- Holds an enclosed power supply on the floor of a closed electronics bay, under openings in its roof.
- One design must suit two cases: 225 x 124 mm and 215 x 115 mm, the heavier 0.95 kg.
- Both have four M4 threads in their underside, 150 x 50 mm apart about the centre and 5.5 mm deep.
- The bay's floor is a flat heat-sinking plate with M4 threads 120 mm either side of the supply's centre along its length, both 25 mm to one side of its centreline.
- A supply must come out with an ordinary key from above, without disturbing the floor.
- Warm air, damp at times; the telescope moves the bay about.
- 120 a year.

The case's own threads face down, where nobody can reach them, so the supply is first screwed to a plate and the plate then goes down from above. Flat 4 mm 5052 sheet, laser cut and left bare, does it and conducts heat to the floor.

The middle is 170 x 70 mm, 10 mm beyond the supply's hole pattern all round. Its four holes are countersunk from below, so the plate lies flat. An 8 mm screw then enters the case by 4 mm, short of the 5.5 mm limit.

One bar 20 mm wide and 256 mm long forms both ears. Their holes lie 7.5 mm beyond the end of the longer case, which leaves 4 mm between the case and a 7 mm screw head. The same plate fits either supply, and the supply can face either way on it.

The part in FreeCAD (millimetres):

```python
"""Supply plate."""

import math

import FreeCAD as App
import Part
from FreeCAD import Vector

CLEARANCE = {3: 3.4, 4: 4.5, 5: 5.5, 6: 6.6, 8: 9, 10: 11, 12.7: 13.5}
SUPPLY_HOLES, SUPPLY_EARS, SUPPLY_PLATE_T = (150, 50), [(-120, 25), (120, 25)], 4


def grid(length, width, at=(0, 0)):
    return [(at[0] + i * length / 2, at[1] + j * width / 2) for i in (-1, 1) for j in (-1, 1)]


def holes(points, d, depth, clear=0.5):
    return [Part.makeCylinder(d / 2, depth + 2 * clear, Vector(x, y, -clear)) for x, y in points]


def countersunk(points, m, depth):
    cones = [Part.makeCone(1.12 * m, m / 2, 0.62 * m, Vector(x, y, 0)) for x, y in points]
    return holes(points, CLEARANCE[m], depth) + cones


def line(a, b):
    return Part.LineSegment(Vector(*a), Vector(*b)).toShape()


def arc(a, b, c):
    return Part.Arc(Vector(*a), Vector(*b), Vector(*c)).toShape()


# Rounded plate with an ear on each side, flush with its back edge
x, y, r = SUPPLY_HOLES[0] / 2 + 10, SUPPLY_HOLES[1] / 2 + 10, 5
ear_x, ear_y, ear_r = SUPPLY_EARS[1][0] - 2, SUPPLY_EARS[1][1], 10
k = r * (1 - math.sqrt(0.5))

outline = Part.Wire([
    line((-x + r, -y), (x - r, -y)),
    arc((x - r, -y), (x - k, -y + k), (x, -y + r)),
    line((x, -y + r), (x, ear_y - ear_r)),
    line((x, ear_y - ear_r), (ear_x, ear_y - ear_r)),
    arc((ear_x, ear_y - ear_r), (ear_x + ear_r, ear_y), (ear_x, ear_y + ear_r)),
    line((ear_x, ear_y + ear_r), (-ear_x, ear_y + ear_r)),
    arc((-ear_x, ear_y + ear_r), (-ear_x - ear_r, ear_y), (-ear_x, ear_y - ear_r)),
    line((-ear_x, ear_y - ear_r), (-x, ear_y - ear_r)),
    line((-x, ear_y - ear_r), (-x, -y + r)),
    arc((-x, -y + r), (-x + k, -y + k), (-x + r, -y)),
])
part = Part.Face(outline).extrude(Vector(0, 0, SUPPLY_PLATE_T))

for tool in countersunk(grid(*SUPPLY_HOLES), 4, SUPPLY_PLATE_T):
    part = part.cut(tool)
for tool in holes(SUPPLY_EARS, CLEARANCE[4], SUPPLY_PLATE_T):
    part = part.cut(tool)

result = part.removeSplitter()
Part.show(result)
```
